Two supply leads leave a motor through the side of its steel can. This part guides them and protects them from the edge.
- Origin: motor axis, on the end plate's inner face; x points outward.
- Can wall between radius 36.1 and 38.1. Its notch is 18 mm wide and 12.4 high above the plate. The can is lowered over the part along the motor's axis.
- Inside, a bolt reaches x = 31.5 and a plastic card x = 32.2.
- Leads: 3.5 mm across, soldered inside the motor. A pull or push on them must not reach the solder.
- Outside, they need guarding to at least x = 70, through a slot 30 mm wide in a cap round the can.
- It must not rattle. -30 to +60 °C, damp.
- One a motor, 100,000 a year. Mouldings need draft.

The can comes down over the block, so the joint has to close by that movement alone. Collars 22 mm wide straddle the wall on three sides of the notch with 0.25 mm of play either side. Small ribs stand 0.15 mm into the wall's place and are crushed as the can arrives, which takes out the rattle without a tight tolerance. Unfilled PA6 is tough enough for that.

The block starts at x = 32.7, just clear of the card, and is hollow out to 75. From there to 77.5 the leads run through separate holes 7 mm apart. A flange 25 mm wide stands at 67.5.

For the pull, two slots in the floor let a 2.5 mm cable tie pass round both leads and the floor, under a window that leaves room for its head. The tie grips in both directions.

The mould parts through the middle of the block, and one slide forms the passage.

CAD program (FreeCAD, mm):

```python
"""Lead block: x from the motor's axis, z from the block's own middle, 6 above the end plate's inner face."""

import math

import FreeCAD as App
import Part
from FreeCAD import Vector

DRAFT = 0.5
CAN_D = 76.2
SHEET = 2
EAR_PLAY = 0.4
BORE_R = CAN_D / 2 - SHEET
LEAD_D = 3.5
LEAD_PITCH = 7
BLOCK_W, BLOCK_H, BLOCK_WALL, FLANGE_X, FLANGE_W, BLOCK_TO, NOSE_H, NOSE_RIB = 17.6, 12, 1.6, 67.5, 25, 77.5, 7, 1.2
BLOCK_FROM, COLLAR_L, COLLAR_W, COLLAR_LIP, COLLAR_PLAY = 32.7, 7.5, 22, 5, 0.25
CRUSH, CRUSH_R, CRUSH_AT = 0.15, 0.6, 15.5  # ribs that the can's wall crushes
TIE_X, TIE_W, TIE_T, TIE_HEAD = 55, 2.5, 1, (4.4, 4.6, 3.2)

ORIGIN = Vector(0, 0, 0)
UP = Vector(0, 0, 1)


def polar(r, degrees):
    """The point at a radius and an angle about the can's axis."""
    return r * math.cos(math.radians(degrees)), r * math.sin(math.radians(degrees))


def drafted(corners, height, draft=DRAFT):
    """A solid that stands on the XY plane and narrows by the draft.

    The corners go anticlockwise. Each has its centre, its radius (negative if hollow)
    and the direction of the outline's normal before and after it.
    """
    inset = height * math.tan(math.radians(draft))
    faces, floor, top, ends = [], [], [], []
    for x, y, radius, before, after in corners:
        centre = Vector(x, y, 0)
        middle = (before + after) / 2
        if radius == 0 and (after - before) * inset > 0:  # stays sharp
            reach = inset / math.cos(math.radians(after - before) / 2)
            high = centre - Vector(*polar(reach, middle), -height)
            ends.append((centre, high, centre, high))
            floor.append([])
            top.append([])
            continue
        low_points = [centre + Vector(*polar(radius, a), 0) for a in (before, middle, after)]
        high_points = [centre + Vector(*polar(radius - inset, a), height) for a in (before, middle, after)]
        floor.append([Part.Arc(*low_points).toShape()] if radius != 0 else [])
        top.append([Part.Arc(*high_points).toShape()])
        cone = Part.makeCone(abs(radius), abs(radius - inset), height, centre, UP, abs(after - before))
        start = min(before, after) + (0 if 2 * radius - inset > 0 else 180)
        faces.append(cone.rotated(centre, UP, start).Faces[0])
        ends.append((low_points[0], high_points[0], low_points[2], high_points[2]))

    for i, (_, _, low_a, high_a) in enumerate(ends):
        low_b, high_b, _, _ = ends[(i + 1) % len(ends)]
        if (low_b - low_a).Length > 1e-6:
            floor[i].append(Part.LineSegment(low_a, low_b).toShape())
            top[i].append(Part.LineSegment(high_a, high_b).toShape())
            faces.append(Part.Face(Part.makePolygon([low_a, low_b, high_b, high_a, low_a])))

    for rim in (floor, top):
        faces.append(Part.Face(Part.Wire([edge for edges in rim for edge in edges])))
    skin = Part.makeCompound(faces)
    skin.sewShape()
    return Part.makeSolid(skin)


def rounded(width, height, radius=0, x=0):
    """The corners of a rectangle with rounded corners."""
    a, b = width / 2 - radius, height / 2 - radius
    return [
        (x + a, b, radius, 0, 90),
        (x - a, b, radius, 90, 180),
        (x - a, -b, radius, 180, 270),
        (x + a, -b, radius, 270, 360),
    ]


def polygon(points):
    """The corners of a polygon."""
    corners = []
    for i, (x, y) in enumerate(points):
        x0, y0 = points[i - 1]
        x1, y1 = points[(i + 1) % len(points)]
        before = math.degrees(math.atan2(x0 - x, y - y0))
        after = math.degrees(math.atan2(x - x1, y1 - y))
        corners.append((x, y, 0, before, before + (after - before + 180) % 360 - 180))
    return corners


def ribbed(r, rib_r, rib):
    """The corners of a circle about the can's axis with two crush ribs, which are hollows if their radius is negative."""
    half = math.acos((rib_r**2 + r**2 - rib**2) / (2 * rib_r * r))
    turn = math.degrees(math.atan2(r * math.sin(half) / rib, (r * math.cos(half) - rib_r) / rib))
    low, high = CRUSH_AT - math.degrees(half), CRUSH_AT + math.degrees(half)
    return [
        (0, 0, r, -low, low),
        (*polar(r, low), 0, low, CRUSH_AT - turn),
        (*polar(rib_r, CRUSH_AT), rib, CRUSH_AT - turn, CRUSH_AT + turn),
        (*polar(r, high), 0, CRUSH_AT + turn, high),
        (0, 0, r, high, 360 - high),
        (*polar(r, -high), 0, -high, -CRUSH_AT - turn),
        (*polar(rib_r, -CRUSH_AT), rib, -CRUSH_AT - turn, -CRUSH_AT + turn),
        (*polar(r, -low), 0, -CRUSH_AT + turn, -low),
    ]


def lead_passage():
    """The hollow of the lead block, which ends in a hole for each lead."""
    along_x = App.Rotation(Vector(1, 1, 1), 120)
    hollow = drafted(
        rounded(BLOCK_W - 2 * BLOCK_WALL + 0.4, BLOCK_H - 2 * BLOCK_WALL + 0.4, 1),
        FLANGE_X - BLOCK_FROM,
    )
    hollow.Placement = App.Placement(Vector(BLOCK_FROM, 0, 0), along_x)
    nose = drafted(
        rounded(BLOCK_W - 2 * BLOCK_WALL - 0.6, NOSE_H - 2 * BLOCK_WALL + 0.4, 1),
        BLOCK_TO - FLANGE_X - 2.5,
    )
    nose.Placement = App.Placement(Vector(FLANGE_X, 0, 0), along_x)
    leads = [
        Part.makeCylinder(LEAD_D / 2 + 0.1, BLOCK_TO - FLANGE_X, Vector(FLANGE_X, y, 0), Vector(1, 0, 0))
        for y in (-LEAD_PITCH / 2, LEAD_PITCH / 2)
    ]
    return hollow.fuse(nose).fuse(leads)


def inner_collar(z, inset, rib_at, rib_tip):
    """The outline of the collar inside the can, with its two crush ribs."""
    r = BORE_R - COLLAR_PLAY - inset
    side = COLLAR_W / 2 - inset
    rib_r = BORE_R - CRUSH_R + CRUSH
    half = math.degrees(math.acos(
        (rib_r**2 + (BORE_R - COLLAR_PLAY) ** 2 - CRUSH_R**2) / (2 * rib_r * (BORE_R - COLLAR_PLAY))
    ))
    low, high = rib_at - half, rib_at + half
    corner = math.degrees(math.asin(side / r))

    def at(radius, degrees):
        return Vector(*polar(radius, degrees), z)

    first = Vector(BLOCK_FROM + inset, -side, z)
    last = Vector(BLOCK_FROM + inset, side, z)
    edges = [
        Part.LineSegment(first, at(r, -corner)),
        Part.Arc(at(r, -corner), at(r, -(corner + high) / 2), at(r, -high)),
        Part.Arc(at(r, -high), at(rib_tip, -rib_at), at(r, -low)),
        Part.Arc(at(r, -low), at(r, 0), at(r, low)),
        Part.Arc(at(r, low), at(rib_tip, rib_at), at(r, high)),
        Part.Arc(at(r, high), at(r, (corner + high) / 2), at(r, corner)),
        Part.LineSegment(at(r, corner), last),
        Part.LineSegment(last, first),
    ]
    return Part.Wire([edge.toShape() for edge in edges])


rib_pitch = (BLOCK_W - NOSE_RIB - 0.2) / 3
rib_l = BLOCK_TO - FLANGE_X - 0.3
outline = [
    (BLOCK_FROM, -BLOCK_W / 2),
    (FLANGE_X, -BLOCK_W / 2),
    (FLANGE_X, -FLANGE_W / 2),
    (FLANGE_X + BLOCK_WALL, -FLANGE_W / 2),
]
for i in range(4):
    y = (i - 1.5) * rib_pitch
    outline += [
        (FLANGE_X + BLOCK_WALL, y - NOSE_RIB / 2),
        (FLANGE_X + rib_l, y - NOSE_RIB / 2),
        (FLANGE_X + rib_l, y + NOSE_RIB / 2),
        (FLANGE_X + BLOCK_WALL, y + NOSE_RIB / 2),
    ]
outline += [
    (FLANGE_X + BLOCK_WALL, FLANGE_W / 2),
    (FLANGE_X, FLANGE_W / 2),
    (FLANGE_X, BLOCK_W / 2),
    (BLOCK_FROM, BLOCK_W / 2),
]
nose = drafted(
    rounded(BLOCK_TO - FLANGE_X - 1, BLOCK_W, x=(FLANGE_X + 1 + BLOCK_TO) / 2),
    NOSE_H / 2,
)
block = drafted(polygon(outline), BLOCK_H / 2).fuse(nose)
block = block.fuse(block.mirror(ORIGIN, UP))

# collars that straddle the can's wall on three sides of the notch
collar = rounded(COLLAR_L, COLLAR_W, x=BLOCK_FROM + COLLAR_L / 2)
inside = ribbed(BORE_R - COLLAR_PLAY, BORE_R - CRUSH_R + CRUSH, CRUSH_R)
outside = ribbed(CAN_D / 2 + COLLAR_PLAY, CAN_D / 2 + CRUSH_R - CRUSH, -CRUSH_R)
upper_h = BLOCK_H / 2 + COLLAR_LIP
upper_inner = drafted(collar, upper_h).common(drafted(inside, upper_h))
upper_outer = drafted(collar, upper_h).cut(drafted(outside, upper_h, -DRAFT))
lower_outer = drafted(collar, BLOCK_H / 2).cut(drafted(outside, BLOCK_H / 2, -DRAFT)).mirror(ORIGIN, UP)
inset = BLOCK_H / 2 * math.tan(math.radians(DRAFT))
lower_inner = Part.makeLoft(  # its crush ribs run out into the collar's face at the bottom
    [
        inner_collar(0, 0, CRUSH_AT, BORE_R + CRUSH),
        inner_collar(-BLOCK_H / 2, inset, CRUSH_AT - 0.15, BORE_R - COLLAR_PLAY - inset),
    ],
    True,
    True,
)
block = block.fuse(upper_inner).fuse(upper_outer).fuse(lower_outer).fuse(lower_inner)

crush_ribs = [  # crush ribs under the top of the notch
    Part.makeCylinder(
        CRUSH_R,
        COLLAR_L - 2,
        Vector(BLOCK_FROM + 1, y, BLOCK_H / 2 + EAR_PLAY + CRUSH - CRUSH_R),
        Vector(1, 0, 0),
    )
    for y in (-BLOCK_W / 4, BLOCK_W / 4)
]
# a window over the cable tie
window = drafted(rounded(2 * TIE_HEAD[0], 2 * (LEAD_D + 2 * TIE_T), 1), 2 * BLOCK_WALL)
window = window.mirror(ORIGIN, UP).translated(Vector(TIE_X, 0, BLOCK_H / 2))
slots = [  # and two slots through which it passes round the floor
    drafted(rounded(TIE_W + 0.3, TIE_T + 0.6), 2 * BLOCK_WALL).translated(Vector(TIE_X, y, -BLOCK_H / 2))
    for y in (-(2 * LEAD_D + TIE_T + 0.6) / 2, (2 * LEAD_D + TIE_T + 0.6) / 2)
]

result = block.fuse(crush_ribs).cut(lead_passage()).cut(window).cut(slots).removeSplitter()
Part.show(result)
```
